- The closed last link of an air-driven tube on the back of a finger; it bends the fingertip.
- Datum: tube axis at the middle of the last clip, which is 6.5 mm wide with a gripping 12.0 mm bore.
- From behind comes a 10.1 mm spigot, 5 mm long, with its shoulder 1.75 mm before the datum. The joint must be airtight.
- In front, a rigid cap has a 12.3 mm socket, 3.2 mm deep. Its floor is centred 19.0 mm ahead of the datum and 2.8 mm below it, and its axis dips by 16°.
- The cloth is 13 mm below the datum.
- Pressure is 90 kPa in use and 120 kPa in a fault; suction is up to 55 kPa. The link pushes on the cap with up to 13.5 N and bends a further 30°.
- Yearly need: 150,000.

Since the cap's socket dips by 16°, a straight link would be strained before any air arrives. I mould the dip in: four ribs stand on an arc of 41.5 mm radius, at a pitch of 2.9 mm along the axis.

On the inside of that arc the crests come closer, to 2.9 x 32.5 / 41.5 = 2.3 mm. With 1.8 mm wide crests they still stand about half a millimetre apart, and remain wide enough to be blown hollow. Crest and root are 18 and 11 mm.

The part is blow moulded in soft PVC, 0.6 mm thick in the ribs so that they unfold, and 1 mm at both ends. The open end is a 12.2 mm cuff with a 10.2 mm bore, gripped by the clip and welded over the spigot. The far end is blown shut, so there is no plug to leak. It forms a 12.2 mm stub with a flat face, which is glued in the cap with 0.05 mm a side.

CAD program (FreeCAD, mm):

```python
"""Tip section."""

import math
import FreeCAD as App
import Part
from FreeCAD import Vector

CREST_D = 18
TIP_CURL = 16
TIP_RIB_PITCH, TIP_CREST_W = 2.9, 1.8  # so wide that the ribs are blown hollow inside the curl
RIBS = 4
ROOT_D, ROOT_LAND, BELLOWS_WALL = 11, 0.3, 0.6
CUFF_D, CUFF_WALL = 12.2, 1  # the blow pin sizes the cuff's bore
LAP_L, CONE_L = 5, 0.25  # the neck enters the next cuff until its shoulder stops it
CLIP_W = 6.5
EDGE_R = 0.5
CAP_DEPTH = 4
RIB_START = CLIP_W / 2 + 0.25
SECTION_JOINT = RIB_START - CONE_L - LAP_L
LEAD_IN = 0.3
TIP_ARC_R = RIBS * TIP_RIB_PITCH / math.radians(TIP_CURL)


def on_tip_arc(turn):
    centre = App.Placement(Vector(0, RIB_START, -TIP_ARC_R), App.Rotation(Vector(1, 0, 0), -turn))
    return centre * App.Placement(Vector(0, 0, TIP_ARC_R), App.Rotation())


CAP_ON_SECTION = on_tip_arc(TIP_CURL) * App.Placement(Vector(0, RIB_START, 0), App.Rotation())


def revolved(wire):
    return Part.Face(wire).revolve(Vector(0, 0, 0), Vector(0, 1, 0), 360)


def revolved_polygon(points):
    corners = [Vector(r, y, 0) for r, y in points]
    return revolved(Part.makePolygon(corners + corners[:1]))


def rib_disc(root_r, crest_r, root_w, crest_w):
    # The crest's corners are rounded in the profile
    fillet_r = 0.47 * crest_w
    turn = math.pi / 2 - math.atan2((root_w - crest_w) / 2, crest_r - root_r)
    x = crest_r - fillet_r
    y = crest_w / 2 - fillet_r * math.tan(turn / 2)
    top = [Vector(x + fillet_r * math.cos(a), y + fillet_r * math.sin(a), 0) for a in (turn, turn / 2, 0)]
    low = [Vector(p.x, -p.y, 0) for p in top]
    sides = Part.makePolygon([
        low[0],
        Vector(root_r, -root_w / 2, 0),
        Vector(0, -root_w / 2, 0),
        Vector(0, root_w / 2, 0),
        Vector(root_r, root_w / 2, 0),
        top[0],
    ])
    profile = Part.Wire(sides.Edges + [
        Part.Arc(top[0], top[1], top[2]).toShape(),
        Part.makeLine(top[2], low[2]),
        Part.Arc(low[2], low[1], low[0]).toShape(),
    ])
    return revolved(profile)


def section_form(hollow=False):
    """The outer form of a bellows section, or the air room in it. The origin is the middle of the clip that holds its cuff."""
    wall, end_wall = (BELLOWS_WALL, CUFF_WALL) if hollow else (0, 0)
    root, cuff = ROOT_D / 2 - wall, CUFF_D / 2 - end_wall
    root_w = TIP_RIB_PITCH * (1 - ROOT_D / 2 / TIP_ARC_R) - ROOT_LAND  # a tip's ribs stay apart inside its curl
    flanks = 2 * wall * (1 - (root_w - TIP_CREST_W) / (CREST_D - ROOT_D))
    disc = rib_disc(root - ROOT_LAND / 2, CREST_D / 2 - wall, root_w - flanks, TIP_CREST_W - flanks)
    ribs = [disc.transformed(on_tip_arc(TIP_CURL * (k + 0.5) / RIBS).toMatrix()) for k in range(RIBS)]

    mouth = [(cuff + LEAD_IN, SECTION_JOINT), (cuff, SECTION_JOINT + LEAD_IN)] if hollow else [(cuff, SECTION_JOINT)]
    cuff_end = revolved_polygon(
        [(0, SECTION_JOINT)] + mouth + [(cuff, RIB_START - CONE_L), (root, RIB_START), (0, RIB_START)]
    )

    circle = Part.makeCircle(root, Vector(0, RIB_START, 0), Vector(0, 1, 0))
    curl = Part.Face(Part.Wire(circle)).revolve(Vector(0, RIB_START, -TIP_ARC_R), Vector(-1, 0, 0), TIP_CURL)

    face = CAP_DEPTH - CLIP_W / 2 - end_wall
    cap = revolved_polygon([
        (0, -RIB_START),
        (root, -RIB_START),
        (cuff, CONE_L - RIB_START),
        (cuff, face - EDGE_R),
        (cuff - EDGE_R, face),
        (0, face),
    ]).transformed(CAP_ON_SECTION.toMatrix())

    return cuff_end.multiFuse([curl, cap] + ribs).removeSplitter()


outer, room = section_form(), section_form(hollow=True)

result = outer.cut(room).removeSplitter()
Part.show(result)
```
